Between the two cheeks of a robot's shoulder, 100 mm apart, lies a servo motor whose warm winding and brake should be shrouded from hands; its encoder may stay bare. Measured from the inner face of the cheek that holds the motor, winding and brake end at 76 mm and are 58 mm in diameter, and the motor shifts 1.5 mm either way to tension its belt. Its four M4 screw holes go right through that cheek, on a 70 mm circle. The shoulder's flat top lies 36 mm below the motor's axis, and a turning barrel comes within 39 mm of that axis from above. With the arm leant right back, the neck on that barrel comes within about 35 mm. The shroud goes in from the side after the shoulder is mounted but before the motor (which comes in through its cheek), carries no load, and is wanted 40 times a year.

The motor moves 1.5 mm each way, so a 58 mm body needs more than a 61 mm bore. At 61 mm it would touch at either end of its travel, and sintering can take off another 0.3 mm. The bore is therefore 62 mm, which leaves 0.5 mm at either end, and still 0.35 mm if the bore comes out 0.3 mm small. The sleeve is 78 mm long. It covers the brake with 2 mm to spare and still passes between the cheeks.

Outside it measures 66 mm, which leaves 3 mm over the shoulder's top and 6 mm under the barrel. With the arm leant right back, the neck passes about 2 mm away. At 68 mm it would pass only about 1 mm away, which is too little for a casting and a bonded sleeve. The wall is 2 mm, which is enough for a sleeve that carries no load.

It is bonded to the cheek, so no screw has to be reached in the narrow gap. A flange 76 mm across gives the adhesive its area and tapers into the sleeve. It covers the motor's four screw holes, so the adhesive must be kept clear of them. Below, the flange would strike the shoulder's top, so it is cut flat 34.5 mm from the axis. A 4 mm hole lets the space breathe.

PA12 sintered from powder suits 40 a year without tooling, and it is painted with the arm.

CAD program (CadQuery, mm):

```python
"""Motor sleeve. Shrouds the shoulder's motor between the cheeks. z = 0 lies on the inner face of the motor's cheek; z runs along the
motor's axis toward the other cheek, and y is up."""

import cadquery as cq

# The bore clears the motor by 0.5 at either end of its travel
sleeve = (
    cq.Workplane("XZ")
    .moveTo(62 / 2, 0)
    .lineTo(76 / 2, 0)
    .lineTo(76 / 2, 2)
    .lineTo(66 / 2, 5)
    .lineTo(66 / 2, 78 - 1.5)
    .tangentArcPoint((66 / 2 - 1.5, 78), relative=False)
    .lineTo(62 / 2, 78)
    .close()
    .revolve(360, (0, 0, 0), (0, 1, 0))
)

flat = cq.Workplane("XY").box(80, 5.5, 6, centered=(True, False, False)).translate((0, -40, 0))
breather = cq.Workplane("YZ", origin=(25, -10, 9)).circle(4 / 2).extrude(15)  # a breather

result = sleeve.cut(flat).cut(breather)
```
